- Upper half of the ball that protects a magnetometer at the end of a drone's hanging arm. The ball touches the ground first at every landing, at up to 1 m/s, and brushes through crops.
- Datum: the ball's centre, z up along the arm's tube.
- Lower half: bonded on at z = 0, 148 mm across there.
- Sensor holder, rigid plastic, runs through the middle: 33 mm across from z = 0 to 63, flaring to 46 mm at z = 70. At z = 0 it has a ledge, 39 mm across, that faces up.
- The joined ball is pushed on from below and must stay on when a plant pulls at it with 15 N.
- No metal. Rain and sun, -15 to 50 °C.
- 300 a year.

The part has to give way in two situations: at each landing, and once in assembly, when it is forced over a ledge wider than its own bore. Soft polyurethane foam with a closed skin does both, weighs little and holds no metal. It is expanded in a shut mould, which forms the skin against rain.

The outside is a plain half sphere of 148 mm, flush with the lower half and with no edge for stalks to catch.

The bore is 30 mm, 3 mm under the holder, so the foam grips it all the way up. At the joint it is still only 30.6 mm. Once past the 39 mm ledge, the flat face closes over it by 3 mm all round, and a downward pull presses foam on the ledge instead of sliding it off.

From z = 61 the bore opens at about 45° to the surface. The holder's flare sits in that cone with about 0.4 mm to spare and covers the opening.

The part in build123d (millimetres):

```python
"""Ball top."""

import math
from build123d import *

BALL_D = 148
CRADLE_D = 33
BALL_FLAT = 70
BALL_GRIP = 3  # the foam's bore is this much under the cradle
BALL_BARB, BALL_DRAIN_D, SENSOR_PIN = (39, 10), 6, (3, 32)  # the foam closes over a barb; a cross pin lies under the sensor
SENSOR = (17.7, 19.8, 35.8)


def rounded(corners, inset=0.0):
    """A face through anticlockwise corners (x, y, radius), moved in by inset."""
    marks = []
    for before, (x, y, r), after in zip(corners[-1:] + corners[:-1], corners, corners[1:] + corners[:1]):
        here = Vector(x, y)
        a, b = (here - Vector(*before[:2])).normalized(), (Vector(*after[:2]) - here).normalized()
        turn = math.atan2(a.cross(b).Z, a.dot(b))
        here += Vector(-a.Y - b.Y, a.X + b.X).normalized() * (inset / math.cos(turn / 2))
        r = r and max(r - inset * math.copysign(1, turn), 0.5)
        run = r * math.tan(abs(turn) / 2)
        marks.append((here - a * run, here + (b - a).normalized() * (r / math.cos(turn / 2) - r), here + b * run))
    edges = []
    for arc, following in zip(marks, marks[1:] + marks[:1]):
        if (arc[0] - arc[2]).length > 1e-6:
            edges.append(Edge.make_three_point_arc(*arc))
        edges.append(Edge.make_line(arc[2], following[0]))
    return Face(Wire(edges))


def turned(profile):
    """A body of revolution about z through (radius, z) or (radius, z, corner radius)."""
    with BuildPart() as body:
        revolve(Plane.XZ * rounded([(*p, 0)[:3] for p in profile]), Axis.Z)
    return body.part


SENSOR_PIN_Z = -(SENSOR[2] + SENSOR_PIN[0]) / 2
CRADLE_END, BALL_THROAT = SENSOR_PIN_Z - 4.6, BALL_FLAT - 9


def ball_bore():
    r = (CRADLE_D - BALL_GRIP) / 2
    drain = [(0, -BALL_D / 2 - 1), (BALL_DRAIN_D / 2, -BALL_D / 2), (BALL_DRAIN_D / 2 + 0.5, CRADLE_END - 3), (r - 2, CRADLE_END)]
    return turned([*drain, (r, CRADLE_END), (r + 0.3, -BALL_BARB[1]), (BALL_BARB[0] / 2, 0), (r + 0.3, 0), (r, BALL_THROAT), (r + 15, BALL_THROAT + 16), (0, BALL_THROAT + 16)])


keep = Keep.TOP

with BuildPart() as half:
    Sphere(BALL_D / 2)
    add(ball_bore(), mode=Mode.SUBTRACT)
    split(bisect_by=Plane.XY, keep=keep)

result = half.part
```
